The frame forms the duct of a 40 mm axial fan and holds its motor. Depths run back from the outlet face, other sizes from the axis.

- Mounting: holes on a 32 square. Three take 4 mm thread-forming screws reaching 8 deep; a 3 mm light guide passes right through the fourth.
- Motor: knurled tube, 8 in diameter, its collar seating 9.5 deep. The tube's front end is flared into the frame. Its board is 17.6 across, 10 to 11 deep.
- Wheel: five blades, hub radius 10.2, tip radius 18.25, 12 to 27.5 deep, 18,000 rpm, anticlockwise seen from the rear. Air leaves it swirling at about 55° to the axis.
- Cable: flat ribbon, 5.1 x 1.3, from the board to the underside, then rearward, centred 10.1 to the left, seen from the rear.
- Room: 20.2 below, 20.45 above, 21.8 and 20.4 to the sides, 33 deep.

It encloses live parts, so V-0 plastic; air reaches 70 °C. Yearly need: 20,000.

I mould the frame in PBT-GF30 V0, which is stiff, stable when warm and rated for live parts. It is 40 mm square and 28 mm deep; slides form the side pockets.

The bore widens from 37.2 to 37.8 mm as draft, so the blade tips clear it by about 0.5 to 0.6 mm. A cup of 10.3 mm radius continues the hub's line and shelters the board. Inside it a boss takes the motor's tube, with a countersink for the flare and six webs for stiffness.

Six vanes, 1.1 mm thick, meet the air at 55° and turn it to the axis. Each covers about 6.2 mm of the 9.2 mm between spokes at the cup, so none overlaps the next in the mould. The seventh spoke is a flat bridge for the cable, which leaves by a window and runs back in a groove 1.6 mm deep. Seven spokes share no factor with five blades.

The model, in CadQuery:

```python
"""Fan frame."""

import cadquery as cq
from math import cos, hypot, radians, sin, tan

DRAFT = 0.6  # degrees
CORNER_R = 0.5
FAN, FAN_L, FAN_R, FAN_PITCH, FAN_HOLE = 40, 28, 4, 32, 3.6
BORE_R, BARREL_R, FLANGE, FLARE, RIB_W, POST_D, EDGE_R = 18.6, 19.8, 4.1, 2, 6.8, 7, 0.3
BASE_R, BASE_T, BASE_H, BASE_WALL, BOSS_R, BOSS_H, BOSS_SINK, WEB_H = 10.3, 1.5, 11.2, 1.1, 5.8, 9.5, 1, 8  # motor housing
SPOKES, VANE_T, VANE_R, VANE_LEAD, VANE_SHIFT, VANE_RAMP = 7, 1.1, 12, 55, 2.5, 4  # six guide vanes and a bridge
BRIDGE_ANGLE, BRIDGE_W = 240, 5.6  # the spoke that carries the cable
GROOVE_Y, GROOVE_W, GROOVE_DEPTH, WINDOW_H = -10.1, 5.8, 1.6, 2.2
TUBE_D = 8
LOW = (True, True, False)
SLOPE = tan(radians(DRAFT))
vane_angles = [BRIDGE_ANGLE + 360 * k / SPOKES for k in range(1, SPOKES)]


def revolved(points):
    """A profile of (radius, height) points, turned about the fan's axis."""
    return cq.Workplane("XZ").polyline(points).close().revolve(360, (0, 0, 0), (0, 1, 0))


def camber(angle, offset=0):
    """A point on a vane's middle line, or at an offset from it."""
    r = VANE_R + offset
    return (VANE_SHIFT - VANE_R + r * cos(radians(angle)), r * sin(radians(angle)))


def between_walls(section):
    """A section, drawn out along a radius from within the motor housing's wall to within the barrel's."""
    ring = cq.Workplane("XY").circle(BORE_R + 0.5).circle(BASE_R - 0.5).extrude(FAN_L)
    return section.extrude(FAN / 2).intersect(ring)


def vane_shadow():
    """The wedge under a vane: from its middle line to a steep ramp below its nose."""
    x, y = camber(VANE_LEAD)
    x -= VANE_T / 2 + 0.05
    wedge = (
        cq.Workplane("YZ")
        .moveTo(*camber(0))
        .threePointArc(camber(VANE_LEAD / 2), camber(VANE_LEAD))
        .lineTo(x, y)
        .lineTo(x - y * tan(radians(VANE_RAMP)), 0)
        .close()
    )
    return between_walls(wedge)


def guide_vane():
    """It meets the swirl at VANE_LEAD degrees and turns it to the axis. Under it, pads draft both walls the other way."""
    t = VANE_T / 2
    section = (
        cq.Workplane("YZ")
        .moveTo(*camber(0, t))
        .threePointArc(camber(VANE_LEAD / 2, t), camber(VANE_LEAD, t))
        .tangentArcPoint(camber(VANE_LEAD, -t), relative=False)
        .threePointArc(camber(VANE_LEAD / 2, -t), camber(0, -t))
        .close()
    )
    blade, shadow, lean = between_walls(section), vane_shadow(), BASE_H * SLOPE
    gap = revolved([(BASE_R + 0.02, 0), (BORE_R - 0.02, 0), (BORE_R - lean - 0.02, BASE_H), (BASE_R + lean + 0.02, BASE_H)])
    return shadow.cut(gap).union(blade)


vane, inside, lean, tube = guide_vane(), BASE_R - BASE_WALL, BASE_H * SLOPE, TUBE_D / 2

# Barrel, flared into both flanges
half = [(0, 0), (FAN, 0), (FAN, FLANGE), (BARREL_R + FLARE, FLANGE), (BARREL_R, FLANGE + FLARE)]
frame = revolved(half + [(r, FAN_L - z) for r, z in reversed(half)])

# Ribs on the flats, screw posts at the corners
for turn in (0, 90):
    ribs = cq.Workplane("XY").rect(FAN, RIB_W).extrude(FAN_L).rotate((0, 0, 0), (0, 0, 1), turn)
    posts = cq.Workplane("XY").slot2D(hypot(FAN_PITCH, FAN_PITCH) + POST_D, POST_D, turn + 45).extrude(FAN_L)
    frame = frame.union(ribs).union(posts)
frame = frame.intersect(cq.Workplane("XY").rect(FAN, FAN).extrude(FAN_L).edges("|Z").fillet(FAN_R))
frame = frame.cut(cq.Solid.makeCone(BORE_R, BORE_R + FAN_L * SLOPE, FAN_L))
for end, depth in ((0, FAN_L / 2), (FAN_L, -FAN_L / 2)):
    holes = (
        cq.Workplane("XY")
        .workplane(offset=end)
        .rarray(FAN_PITCH, FAN_PITCH, 2, 2)
        .circle(FAN_HOLE / 2)
        .extrude(depth, taper=DRAFT)
    )
    frame = frame.cut(holes)
front, rear = frame.faces("<Z").val(), frame.faces(">Z").val()
frame = frame.newObject(rear.Edges() + front.outerWire().Edges()).fillet(EDGE_R)

# Motor housing, in line with the hub, and the boss for the bearing tube
housing = revolved([
    (tube + BOSS_SINK, 0), (BASE_R, 0), (BASE_R - lean, BASE_H), (inside, BASE_H), (inside - lean, BASE_T), (BOSS_R + lean, BASE_T),
    (BOSS_R, BOSS_H), (tube + EDGE_R, BOSS_H), (tube, BOSS_H - CORNER_R), (tube, BOSS_SINK),
])
frame = frame.union(housing)

# Guide vanes carry it, and behind each a web stiffens the boss
for angle in vane_angles:
    frame = frame.union(vane.rotate((0, 0, 0), (0, 0, 1), angle))
webs = (
    cq.Workplane("XY")
    .polarArray((BOSS_R + inside) / 2, vane_angles[0], 360 / SPOKES, SPOKES - 1, fill=False)
    .rect(inside - BOSS_R + 0.8, VANE_T + 0.1)
    .extrude(WEB_H, taper=DRAFT)
)
frame = frame.union(webs)

# The cable's bridge, and its slot in the housing
bridge = (
    cq.Workplane("XY")
    .center((inside + BORE_R) / 2, 0)
    .rect(BORE_R - inside + 1, BRIDGE_W)
    .extrude(BASE_T)
    .rotate((0, 0, 0), (0, 0, 1), BRIDGE_ANGLE)
)
slot = (
    cq.Workplane("XY")
    .workplane(offset=BASE_H)
    .center(inside, 0)
    .rect(3 * BASE_WALL, BRIDGE_W)
    .extrude(BASE_T - BASE_H, taper=DRAFT)
    .rotate((0, 0, 0), (0, 0, 1), BRIDGE_ANGLE)
)
frame = frame.union(bridge).cut(slot)

# The cable leaves by a window and runs back in a groove
cable = cq.Workplane("XY", origin=(GROOVE_Y, -FAN / 2, BASE_T))
frame = frame.cut(cable.box(GROOVE_W, FAN / 2, WINDOW_H, centered=LOW))
frame = frame.cut(cable.box(GROOVE_W, 2 * GROOVE_DEPTH, FAN_L, centered=LOW))

result = frame
```
